Referees and other robots tell teams apart by colour. Design the colour patch for the robot's flat, upright side walls, one on each side. Teams swap colours between games, so it must come off by hand and be cheap enough to keep in two sets.

Coordinates on the wall: x forward, z up from the floor. The wall is free from z = 180 to 445. In front, a folded panel edge runs from x = 107.2 at z = 237 to x = 38.1 at z = 427. Behind, a removable panel's edge runs from x = -110 to x = -22 between the same heights. A thin wire passes 4 mm outside the wall at x = -28.

At least 200 cm² must show. Indoor use, no load. Twelve a year in each colour.

Nothing loads this piece, so coloured card 0.5 mm thick is enough. It passes under the wire with 3.5 mm left for thin hook-and-loop tape behind it, which lets it be pulled off by hand.

The outline follows the wall's taper. It runs from z = 237 to 427, about 199 mm wide at the foot and 57 mm at the top. That gives 242 cm². A plain rectangle of that height could only be as wide as the narrow top allows.

The front edge runs parallel to the folded panel, about 0.5 mm from it. The rear edge stays 18 mm from the removable panel at the foot and nearly 3 mm at the top, so that panel comes off without lifting the card.

Laser cutting suits small sets in changing colours, as it needs no die. With colour on both faces, one blank serves either side.

The model, in build123d:

```python
"""Side marker, drawn lying flat: x points forward, y is the height above the floor (the brief's z), and the thickness runs along z."""

import math
from build123d import *

TENT_TOP = 450
MARKER_T = 0.5
LEAN = {"front": 20, "rear": 25}
RIDGE_X = {"front": 68, "rear": -33}
RETURN = {"front": 36, "rear": 20}  # how far a panel folds round the gable
SIDE_MARKER_Z, SIDE_MARKER_REAR = (237, 427), (-92, -19)


def cos(angle):
    return math.cos(math.radians(angle))


def tan(angle):
    return math.tan(math.radians(angle))


def outline(points):
    """A polygon in the sketch at hand, whichever way round its corners are listed."""
    turn = sum(a[0] * b[1] - b[0] * a[1] for a, b in zip(points, [*points[1:], points[0]]))
    Polygon(*(points if turn > 0 else points[::-1]), align=None)


def slope_x(end, z, inside=0):
    """Where a sloping face, or a plane that far inside it, passes the height z."""
    return RIDGE_X[end] + (1 if end == "front" else -1) * ((TENT_TOP - z) * tan(LEAN[end]) - inside / cos(LEAN[end]))


with BuildPart() as marker:
    with BuildSketch():
        outline([*zip(SIDE_MARKER_REAR, SIDE_MARKER_Z), *((slope_x("front", z, RETURN["front"] + 0.5), z) for z in SIDE_MARKER_Z[::-1])])
    extrude(amount=MARKER_T)

result = marker.part
```
